The supply, motor and signal cables enter our machine's control cabinet low at the back. Design the panel that closes the cabinet there and holds the fittings.

Heights are from the floor, widths from the cabinet's middle as seen from behind. The opening lies between two rear flanges of 1.5 mm steel, 480 mm apart, and runs from 65 to 200 mm. Inside, the cabinet floor's flange stands against the panel up to 85. The rear door's foam seal presses on the outer face from 188 to 198.

Fittings: one M20 gland for the mains cord, one M20 metal gland for the screened motor cable, which earths the screen to the panel, and three sockets with M16 threads for measuring signals. Each has a nut inside, up to 24 mm across flats. Keep the motor cable at least 150 mm from any signal cable.

The panel must be bonded to earth with the cabinet. One per machine, 120 a year; dusty indoor air.

A flat blank is enough, since welding to both flanges stiffens it. I cut it by laser from the same 1.5 mm DC01 as the cabinet: 480 wide, 135 high. It is butt-welded between the flanges, so the back stays flush for the door's seal, and the weld is also the earth bond.

All five holes lie in one row 110 mm above the floor. An inner nut 24 across flats reaches down to about 96 and so clears the floor's flange at 85. The seal's strip stays free of holes.

The two 20.5 mm holes for the glands are at 190 and 100 mm on one side. The three 16.3 mm holes for the sockets are at 80, 130 and 180 on the other. Motor and nearest signal cable are thus 180 mm apart, and the 50 mm pitch leaves room for a spanner.

Upper and lower edges are broken by 0.3 for hands and paint; the sides stay square for the weld. Brushing and powder coating follow. Inside, a circle of 30 mm round the motor gland's hole is masked, so that the gland's nut sits on bare steel and earths the cable's screen.

The model, in OpenSCAD:

```openscad
// Inlet panel, seen from behind: x runs to the right from the cabinet's middle, y up from the row of holes, 110 above the floor; the outer face is z = 0.
// MAINS_X, MOTOR_GLAND_X and SIGNAL_X are counted as seen from the front, hence their minus signs below.

$fn = 96;

SHEET_EDGE = 0.3;
CASTOR_H = 65;
SHEET = 1.5;
OPENING_W = 480;
REAR_DOOR_Z = [200, 1460];
INLET_Z = 110;
MAINS_X = -190;
MOTOR_GLAND_X = -100;
SIGNAL_X = [80, 130, 180];

eps = 0.01;

function mid(ends) = (ends[0] + ends[1]) / 2;
function span(ends) = ends[1] - ends[0];

// Holes through a sheet whose face is z = 0.
module pierce(d, places, t = SHEET) {
    for (p = places)
        translate([p[0], p[1], -t - eps])
            cylinder(d = d, h = t + 2 * eps);
}

// Its sides are butt-welded between the cabinet's rear flanges; its upper and lower edges are broken.
module back_sheet(ends, edge) {
    translate([-OPENING_W / 2, mid(ends), -SHEET / 2])
        rotate([90, 0, 90])
            linear_extrude(height = OPENING_W)
                hull() {
                    square([span(ends), SHEET - 2 * edge], center = true);
                    square([span(ends) - 2 * edge, SHEET], center = true);
                }
}

difference() {
    back_sheet([CASTOR_H - INLET_Z, REAR_DOOR_Z[0] - INLET_Z], SHEET_EDGE);
    pierce(20.5, [[-MAINS_X, 0], [-MOTOR_GLAND_X, 0]]);
    pierce(16.3, [for (x = SIGNAL_X) [-x, 0]]);
}
```
